Design the upper half of a small quadcopter's hull, which also caps its four arm hinges. Datum: x from the centre plane, y aft, z above ground.

It meets the lower shell and nose window on a stepped seam: z 39 at the nose, 40.7 from y -38 to -10, 38.3 at the waist, 20.2 aft of y 10.4. Hinges stand at x ±21, y -21 and 30.5. Their arm rings top out at z 40.5 and 20; a sleeve in each, 3.5 mm at its foot and widening to 3.64 near its top, opens down to a journal at z 37 and 16.5, where a 1.7 x 6 screw comes up. The motor leads lie in a gutter in each ring's top, 2.7 to 3.9 mm from the hinge axis, and rise from it inboard. Two more screws come up at x ±12.5, y -51, z 35.8.

A 7.6 mm button at y -5 has its flange below z 45.6. Wiring rises to about z 44. The battery bay, z 24.3, needs holding down near y 40. The battery, 25 wide, leaves under z 22.8; its barb rises to 23.8 at y 43.2. Each arm lifts 0.55 N, 69 mm out. 200,000 a year.

I mould it in ABS with a 1.1 mm wall. The parting follows the stepped seam, so bosses and ribs all lie along one pull.

At each hinge a 3.3 mm boss reaches down through the ring's sleeve with 0.1 mm a side and lands on the journal. The screw then clamps shell to shell, and the ring stays free. Crossed ribs, 0.9 mm thick, end 0.1 mm above the ring. They take the tilt from 0.55 x 69 = 38 N·mm of lift. The bosses widen upward by 1.3° a side so that they leave the core.

The button gets an 8 mm hole with a collar that ends at z 45.6 and traps its flange. A short rib on each side, at x 7 to 7.9, stops 0.05 mm above the battery bay. The tail opening ends at z 23, so the battery's barb catches by 0.8 mm. The upper edge is rounded by 1.3 mm, and a shallow groove, 0.5 wide, outlines a panel on the roof.

CAD program (CadQuery, mm):

```python
"""Top shell."""

from math import radians, tan
import cadquery as cq

PIVOT_X = 21                     # arm hinges from the centre plane
FRONT_Y, REAR_Y = -21, 30.5      # arm hinges along the body
FRONT_Z, REAR_Z = 41.7, 21.2     # top faces of the arms
WALL, RIB, DRAFT, BOSS_DRAFT = 1.1, 0.9, 0.7, 1.3
RIM = [(0, -57.9, 70), (15.9, -56.4, 3), (21.5, -50, 5), (27.2, -17, 3), (17.7, -3, 4), (16.9, 44.5, 2)]
EAVES = [(0, -56.6, 70), (15.5, -55.2, 3), (20.3, -49.4, 5), (25.9, -17.3, 3), (16.9, -3.4, 4), (14, 43.2, 2)]
KNEE_Z, EAVES_Z = 35, 50         # the top shell's sides lean in between these
EAVES_ROUND = 1.3
ROOF = [(-62, 41.4, 14.8, 40.9, 17.0, 40.3, 39.9), (-44, 45.0, 14.8, 44.1, 18.0, 42.7, 41.6),
        (-26, 47.5, 14.8, 46.3, 18.5, 44.8, 43.0), (-8, 48.5, 14.8, 47.2, 18.5, 46.2, 43.2),
        (10, 48.3, 14.8, 47.0, 18.5, 46.2, 43.2), (28, 47.0, 14.8, 45.8, 18.5, 45.0, 42.0),
        (46, 44.9, 14.8, 43.8, 18.5, 43.0, 40.0)]
ROOF_KNOTS = [0, 6.7, 11.1, 13.6, 14.8, 16.6, 18.5, 20.5, 24.5, 32]      # the same in every section
PANEL = [(0, -26.5, 30), (12.6, -23.5, 5), (13.6, 0, 60), (11.8, 37.5, 3), (6.5, 35.3, 2)]
PANEL_LINE, PANEL_DEPTH = 0.5, 0.2
WING_Z = 33.2                    # underside of the lower shell's nose, where the nose screws are sunk
SHOULDER = [(14, 16.7), (25.2, 21.6, 2), (28.2, 36.4, 2), (14, 44)]
SHOULDER_TOP = 24
SHOULDER_SLOPE = 18
NOSE_SEAM, FRONT_SEAM, WAIST_SEAM, REAR_SEAM = 39, 40.7, 38.3, 20.2
SEAM = [(-90, NOSE_SEAM), (-49, NOSE_SEAM), (-38, FRONT_SEAM), (-10, FRONT_SEAM), (-3.5, WAIST_SEAM),
        (7, WAIST_SEAM, 1.5), (10.4, REAR_SEAM, 1.5), (90, REAR_SEAM)]
BUTTON_Y = -5
BUTTON_D = 7.6
BUTTON_SEAT = 45.6
NOSE_SCREW = (12.5, -51)
DEEP_PILOT = 1.42                # the mouth of a pilot that has draft
BOSS_D = 3.6
HEAD_SINK = 1.5
NECK_TOP = -1.2
NECK_BOTTOM = -7.2
JOURNAL_H = 2.6
END_PLAY = 0.1
HINGE_BOSS = 3.3
GUTTER = (2.7, 3.9)
PACK_HALF = 12.5
PACK_TOP = 22.8
BAY_TOP = 24.3


def sketch(points):
    """A polygon; a third number rounds that corner."""
    face = cq.Face.makeFromWires(cq.Wire.makePolygon([cq.Vector(*p[:2]) for p in points], close=True))
    for x, y, radius in (p for p in points if len(p) > 2):
        corner = min(face.Vertices(), key=lambda v: (v.Center() - cq.Vector(x, y)).Length)
        face = face.fillet2D(radius, [corner])
    return face


def both(half):
    """A whole outline from its half at +x."""
    return half + [(-p[0], *p[1:]) for p in half[::-1] if p[0]]


def flipped(points, sx=1):
    return [(sx * p[0], *p[1:]) for p in points]


def rect(x0, x1, y0, y1):
    return [(x0, y0), (x1, y0), (x1, y1), (x0, y1)]


def inset(points, by):
    """The outline with every side moved inward."""
    sense = 1 if sum(a[0] * b[1] - b[0] * a[1] for a, b in zip(points, points[1:] + points[:1])) > 0 else -1
    moved = []
    for a, b, c in zip(points[-1:] + points[:-1], points, points[1:] + points[:1]):
        m, n = (cq.Vector(p[1] - q[1], q[0] - p[0]).normalized() * sense for p, q in ((a, b), (b, c)))
        shift = (m + n) * (by / (1 + m.dot(n)))
        convex = m.cross(n).z * sense > 0
        moved.append((b[0] + shift.x, b[1] + shift.y, *(max(r - by if convex else r + by, 0.3) for r in b[2:])))
    return moved


def stack(levels):
    """A loft through (height, outline) levels."""
    wires = [sketch(points).outerWire().translate(cq.Vector(0, 0, z)) for z, points in levels]
    return cq.Workplane(obj=cq.Solid.makeLoft(wires, True))


def prism(points, z0, z1, draft=0.0, at="XY"):
    """The outline at z0, drawn to z1 and narrowing by the draft angle."""
    if draft:
        return stack([(z0, points), (z1, inset(points, abs(z1 - z0) * tan(radians(draft))))])
    face = sketch(points).translate(cq.Vector(0, 0, z0))
    solid = cq.Solid.extrudeLinear(face, cq.Vector(0, 0, z1 - z0))
    return cq.Workplane(obj=solid.moved(cq.Location(cq.Plane.named(at))))


def post(place, d, z0, z1, draft=0.0):
    """A round boss or hole, d across at z0, narrowing by the draft angle toward z1."""
    if draft:
        end = d / 2 - (z1 - z0) * tan(radians(draft))
        return cq.Workplane(obj=cq.Solid.makeCone(d / 2, end, z1 - z0, cq.Vector(*place, z0)))
    return cq.Workplane("XY", origin=(*place, z0)).circle(d / 2).extrude(z1 - z0)


SIDE = "YZ"                                                  # sketches in y, z; heights along +x
FRONT = "XZ"                                                 # sketches in x, z; heights along -y

ARMS = [(1, True), (-1, True), (1, False), (-1, False)]      # side, front


def hinge(side, front):
    return (side * PIVOT_X, FRONT_Y, FRONT_Z) if front else (side * PIVOT_X, REAR_Y, REAR_Z)


def roof(drop=0.0):
    """All that lies under the crowned top: a spine, and a wing falling away on each side."""
    knots = [-s for s in ROOF_KNOTS[:0:-1]] + ROOF_KNOTS
    sections = []
    for y, crown, xs, zs, xw, zw, edge in ROOF:
        spine = [(xs * share, crown - (crown - zs) * share ** 2) for share in (0, 0.45, 0.75, 0.92)]
        wing = [(xw + (32 - xw) * share, zw + (edge - zw) * share - 0.1) for share in (0.15, 0.45, 1)]
        half = [*spine, (xs, zs - 0.05), ((xs + xw) / 2, (zs + zw) / 2), (xw, zw), *wing[:-1], (32, edge)]
        crest = [(x, z - drop) for x, z in flipped(half[:0:-1], -1) + half]
        section = (
            cq.Workplane(FRONT, origin=(0, y, 0))
            .spline(crest, parameters=knots)
            .lineTo(32, 10)
            .lineTo(-32, 10)
            .close()
        )
        sections.append(section.val())
    return cq.Workplane(obj=cq.Solid.makeLoft(sections, False))


def under_seam():
    return SEAM + [(90, -30), (-90, -30)]


def top_skin(wall=0.0):
    """The top shell's outer body from the lowest seam up; with a wall, the room in it."""
    low = REAR_SEAM - bool(wall)
    top = [(x, SHOULDER_TOP - wall * 1.05 + (27 - x) * tan(radians(SHOULDER_SLOPE))) for x in (32, 10)]
    shoulder = prism(inset(SHOULDER, wall) if wall else SHOULDER, low, 31, 3).intersect(
        prism([(10, 10), (32, 10), *top], -50, -10, at=FRONT)
    )
    if not wall:
        shoulder = shoulder.faces(">Z").edges().chamfer(0.6)
    levels = ((low, both(RIM)), (KNEE_Z, inset(both(RIM), 0.2)), (EAVES_Z, both(EAVES)))
    body = stack([(z, inset(points, wall)) for z, points in levels]).intersect(roof(wall))
    if not wall:
        body = body.faces(">Z").edges().fillet(EAVES_ROUND)
    return body.union(shoulder).union(shoulder.mirror("YZ"))


def pack_window(z0, z1):
    """The battery's mouth from z0 to z1."""
    half = PACK_HALF + 0.25
    return both([(half, z0), (half + 0.15, z1)])


inside = post((0, BUTTON_Y), BUTTON_D + 2.4, BUTTON_SEAT, EAVES_Z)
for side, front in ARMS:
    x, y, z = hinge(side, front)
    top = EAVES_Z if front else 29
    # Screw boss in the ring's sleeve, with ribs as its thrust face; inboard they leave the gutter open
    inside = inside.union(post((x, y), HINGE_BOSS, z + NECK_BOTTOM - END_PLAY + JOURNAL_H, top, -BOSS_DRAFT))
    for angle in (45, -45):
        rib = prism(rect(0.2 - GUTTER[0], 4.4, -RIB / 2, RIB / 2), z + NECK_TOP + END_PLAY, top, -DRAFT)
        inside = inside.union(
            rib.rotate((0, 0, 0), (0, 0, 1), 90 - side * (90 - angle)).translate((x, y, 0))
        )
for side in (1, -1):
    inside = inside.union(
        post((side * NOSE_SCREW[0], NOSE_SCREW[1]), BOSS_D - 0.2, WING_Z + HEAD_SINK + WALL, EAVES_Z, -1)
    )
    inside = inside.union(
        prism(flipped(rect(7, 7 + RIB, 39.3, 44.5), side), BAY_TOP + 0.05, EAVES_Z, -0.5)       # holds the bay down
    )

above = inside.intersect(top_skin(WALL / 2))              # ribs and bosses end inside the wall
below = inside.intersect(prism(rect(-40, 40, 20, 40), 0, REAR_SEAM))
line = (
    prism(both(PANEL), 40, EAVES_Z)
    .cut(prism(inset(both(PANEL), PANEL_LINE), 40, EAVES_Z))
    .cut(roof(PANEL_DEPTH))
)

shell = (
    top_skin()
    .cut(top_skin(WALL))
    .cut(prism(under_seam(), -40, 40, at=SIDE))
    .cut(line)
    .union(above)
    .union(below)
    .cut(post((0, BUTTON_Y), BUTTON_D + 0.4, BUTTON_SEAT - 1, EAVES_Z))
    .cut(prism(pack_window(PACK_TOP + 0.2, REAR_SEAM - 1), -50, -40, at=FRONT))
)
for side, front in ARMS:
    x, y, z = hinge(side, front)
    shell = shell.cut(post((x, y), DEEP_PILOT, z + NECK_BOTTOM + 2, z + NECK_TOP + 2.2, DRAFT))
for side in (1, -1):
    shell = shell.cut(
        post((side * NOSE_SCREW[0], NOSE_SCREW[1]), DEEP_PILOT, WING_Z + HEAD_SINK + 1, WING_Z + HEAD_SINK + 6.7, DRAFT)
    )

result = shell
```
